On each side of a brace's thigh cuffs, a flat band must slide fore and aft past an upright and latch there. This part guides the band and houses the latch. Datum: band crossing upright, on the closing plate's outer face; x forward, z away from the leg, mm.
- Band 30 x 3, along x, next to the plate.
- Upright 18 x 5, along y, outside the band; M4 screw on its centre, from outside.
- Plate held by M3 screws at (±12.1,±18.6) and (44,±18.6).
- Latch at x=37: flange 8.9 across, 1.5 thick with its lower edge chamfered 0.4, lifting 3.5; spring 7.6 across, seated 9.5 above the band; stem 5.6. The cap's underside rests 11 above the band. It is 23 wide, with skirts 26.5 apart, and fingers must get under it.
- M3 stop screw at (28,-13.5).
- 120 N along the band.
- Slides dry; sweat and disinfectant. 480 a year.

The load is small and the band slides dry, so the block is acetal, milled from bar in two set-ups. The latch's flange bears on it with the 1.1 mm above its chamfer. The band pulls 2.7 mm below that and tips the latch until its stem bears too, 9 mm above the flange. So the flange carries 120 x (1 + 2.7/9) = 156 N, and presses with 156/(8.9 x 1.1) = 16 MPa, which acetal stands.

Two channels cross on the inner side. The band's is 30.5 mm wide and 3.5 mm deep; the upright's is 18.5 mm wide and goes 5.25 mm deeper. A 3.5 mm cover over the upright takes the M4 screw. The block is 65 mm long, from x = -15 to 50, which gives the band a long guide.

Ahead of the upright the block drops to 10.5 mm. The latch's boss rises from it, 26 mm long, to fit between the cap's skirts, but only 18 mm wide, so the cap overhangs by 2.5 mm a side for the fingers. One stepped bore guides the flange, seats the spring and passes the stem.

Two pockets from inside lighten the block, and a 9 mm window behind the boss leaves the band in view.

The part in CadQuery (millimetres):

```python
"""Thigh block."""

import cadquery as cq

UP = (True, True, False)
BAR_W, BAR_T = 18, 5
PLAY = 0.25  # each side of a sliding bar or band
LATCH_LEN = 26
LATCH_H = 11
BOSS_W = 18  # the housing is narrower than its cap, so that two fingers get under it
LATCH_LIFT = 3.5
FLANGE_T = 1.5
FLANGE_BORE = 9
FLANGE_TOP = PLAY + FLANGE_T
FLANGE_STOP = FLANGE_TOP + LATCH_LIFT
STEM_BORE = 6.2
SPRING_BORE, SPRING_SEAT = 8, 9.5
BAND_H = 30
BAND_T = 3
BAND_WAY = BAND_T + 2 * PLAY
DEPTH_STOP = (28, -13.5)
BLOCK_LEN, BLOCK_W, BLOCK_COVER, BLOCK_R = 30, 44, 3.5, 3
BLOCK_LATCH = 37
BLOCK_END = BLOCK_LATCH + LATCH_LEN / 2
RAIL_H, WINDOW_R = 10.5, 2.2
BLOCK_POCKETS, POCKET_W, POCKET_DEEP = [((37, 11), 22), ((40, -11), 16)], 8, 5  # middle and length; they lighten the block from inside
PLATE_SCREWS, PLATE_SCREW_Y, BLOCK_TAP = (-12.1, 12.1, 44), 18.6, 8.5  # the plate ties both walls of the bar's channel
PLATE_HOLES = [(x, y) for x in PLATE_SCREWS for y in (-PLATE_SCREW_Y, PLATE_SCREW_Y)]
CLEAR = {3: 3.4, 4: 4.2, 5: 5.2}


def latch_bore(flange_d, flange_from):
    """The stepped bore for flange, spring and stem."""
    bore = cq.Workplane("XY")
    for d, top in ((flange_d, FLANGE_STOP), (SPRING_BORE, SPRING_SEAT), (STEM_BORE, LATCH_H)):
        bore = bore.union(cq.Workplane("XY", origin=(0, 0, flange_from)).circle(d / 2).extrude(top - flange_from))
    return bore


def bar_room():
    """Depth of the bar's channel in a block."""
    return BAND_WAY + PLAY + BAR_T


face, waist = BAND_WAY - PLAY, BLOCK_LATCH - LATCH_LEN / 2

block = (
    cq.Workplane("XY", origin=(-BLOCK_LEN / 2, 0, 0))
    .box(BLOCK_LEN / 2 + BLOCK_END, BLOCK_W, bar_room() + BLOCK_COVER, centered=(False, True, False))
    .edges("|Z")
    .fillet(BLOCK_R)
)
block = block.cut(
    cq.Workplane("XY", origin=(BLOCK_LEN / 2, 0, RAIL_H)).box(BLOCK_END, BLOCK_W, LATCH_H, centered=(False, True, False))
)
block = block.union(cq.Workplane("XY", origin=(BLOCK_LATCH, 0, face)).box(LATCH_LEN, BOSS_W, LATCH_H, centered=UP))
block = block.cut(cq.Workplane("XY").box(4 * BLOCK_END, BAND_H + 2 * PLAY, BAND_WAY, centered=UP))
block = block.cut(cq.Workplane("XY").box(BAR_W + 2 * PLAY, BLOCK_W, bar_room(), centered=UP))

window = (
    cq.Workplane("XY", origin=((BLOCK_LEN / 2 + waist) / 2, 0, 0))
    .box(waist - BLOCK_LEN / 2, BAND_H + 2 * PLAY, RAIL_H, centered=UP)
    .edges("|Z")
    .fillet(WINDOW_R)
)
block = block.cut(window)

for (x, y), long in BLOCK_POCKETS:
    pocket = (
        cq.Workplane("XY", origin=(x, y, BAND_WAY))
        .box(long, POCKET_W, POCKET_DEEP, centered=UP)
        .edges("|Z")
        .fillet(WINDOW_R)
    )
    block = block.cut(pocket)

block = block.cut(cq.Workplane("XY").circle(CLEAR[4] / 2).extrude(2 * LATCH_H))
block = block.cut(latch_bore(FLANGE_BORE, 0).translate((BLOCK_LATCH, 0, face)))
block = block.cut(cq.Workplane("XY").pushPoints(PLATE_HOLES).circle(1.5).extrude(BLOCK_TAP))
block = block.cut(cq.Workplane("XY").pushPoints([DEPTH_STOP]).circle(1.5).extrude(RAIL_H))

result = block
```
